The engine housing of our drilling rig needs a rear door on each side, through which the engine's cooler breathes. Measure from the line where the front and rear doors meet, and from the sill.

The doorway is 990 mm wide to the rear post and 1,175 mm high. The door hangs on the post by two weld-on hinges. A bought cam lock sits 68 mm from the meeting line. It needs a 26 mm hole, with an M6 screw 32 mm above and below it.

Behind the door on one side stands the cooler, 830 mm wide, with its centre 550 mm from the meeting line. It needs at least 0.4 m² of free air. Separate blades will fill your opening and leave about two thirds of it free, as we have no louvre punch. Expect rain, heat and slamming. Annual need: 24 doors.

Air sets the size of the opening: 0.4 m² free at two thirds means about 0.6 m² cut. I cut 800 × 840 mm, or 0.67 m², centred on the cooler at 550 mm.

The door is 3 mm S235 sheet, 984 × 1,167 mm, which leaves a 4 mm gap above and below. So large a hole weakens the sheet, so both upright edges are folded in by 25 mm. That stiffens the door where the hinges and the lock pull. The opening leaves 36 mm of face on the hinge side and 148 mm on the lock side.

Lock and opening are both centred on the door's height. So the same piece, turned upside down, serves the other side of the rig, and the laser and the brake need one program. The hinges are welded on afterwards to suit each side.

CAD program (FreeCAD, mm):

```python
"""Louvred door."""

import FreeCAD as App
import Part
from FreeCAD import Vector

Y = Vector(0, 1, 0)
SIDES = (-1, 1)
CLEAR = {3: 3.4, 6: 6.6, 8: 9, 10: 11, 12: 13.5, 16: 17.5, 20: 22}
DECK_Z = 950
HOOD_FRONT, HOOD_MID, HOOD_REAR, HOOD_TOP = 4700, 5900, 6950, 2200
HOOD_TUBE = 60
HOOD_T = 3
HOOD_SILL_T = 12
DOOR_DEPTH = 25
DOOR_GAP = 4
HOOD_RAIL_Z = HOOD_TOP - HOOD_T - HOOD_TUBE / 2
HOOD_POST_L = HOOD_RAIL_Z - HOOD_TUBE / 2 - DECK_Z - HOOD_SILL_T
DOOR_H = HOOD_POST_L - 2 * DOOR_GAP
DOOR_XS = ((HOOD_FRONT + HOOD_TUBE + DOOR_GAP, HOOD_MID - DOOR_GAP / 2), (HOOD_MID + DOOR_GAP / 2, HOOD_REAR - HOOD_TUBE - DOOR_GAP))
LOCK_X = 68
LOCK_BOLT_Z = 32
LOUVRE = (800, 840)
LOUVRE_X = 6450


def rounds(d, starts, way, length):
    return [Part.makeCylinder(d / 2, length, Vector(*start), way) for start in starts]


def rounded_block(w, y0, y1, length, r):
    """A block along z, centred on x = 0, with its two long edges at y0 rounded."""
    block = Part.makeBox(w, y1 - y0, length, Vector(-w / 2, y0, 0))
    edges = [e for e in block.Edges
             if abs(e.CenterOfMass.y - y0) < 1e-3 and abs(e.CenterOfMass.z - length / 2) < 1e-3]
    return block.makeFillet(r, edges)


def channel(w, leg, t, length):
    """A folded U along z: its back lies on y = 0, its legs point to +y."""
    r = 1.5 * t
    return rounded_block(w, 0, leg, length, r + t).cut(rounded_block(w - 2 * t, t, leg, length, r))


def door(k):
    """A pan with its face on y = 0; it is turned upside down for the far side of the rig.

    x = 0 is the middle of its width, for the rear door 494 mm from the meeting line; z = 0 is its lower edge, 4 mm above the sill.
    """
    x0, x1 = DOOR_XS[k]
    pan = channel(x1 - x0, DOOR_DEPTH, HOOD_T, DOOR_H)
    lock = HOOD_MID + (2 * k - 1) * LOCK_X - (x0 + x1) / 2
    holes = rounds(26, [(lock, 0, DOOR_H / 2)], Y, HOOD_T)
    holes += rounds(CLEAR[6], [(lock, 0, DOOR_H / 2 + s * LOCK_BOLT_Z) for s in SIDES], Y, HOOD_T)
    return pan.cut(holes)


def door_window(w, h, r, at):
    block = Part.makeBox(w, HOOD_T, h, Vector(at[0] - w / 2, 0, at[1] - h / 2))
    corners = [e for e in block.Edges if abs(e.CenterOfMass.y - HOOD_T / 2) < 1e-3]
    return block.makeFillet(r, corners)


result = door(1).cut(door_window(*LOUVRE, 3, (LOUVRE_X - sum(DOOR_XS[1]) / 2, DOOR_H / 2)))
Part.show(result)
```
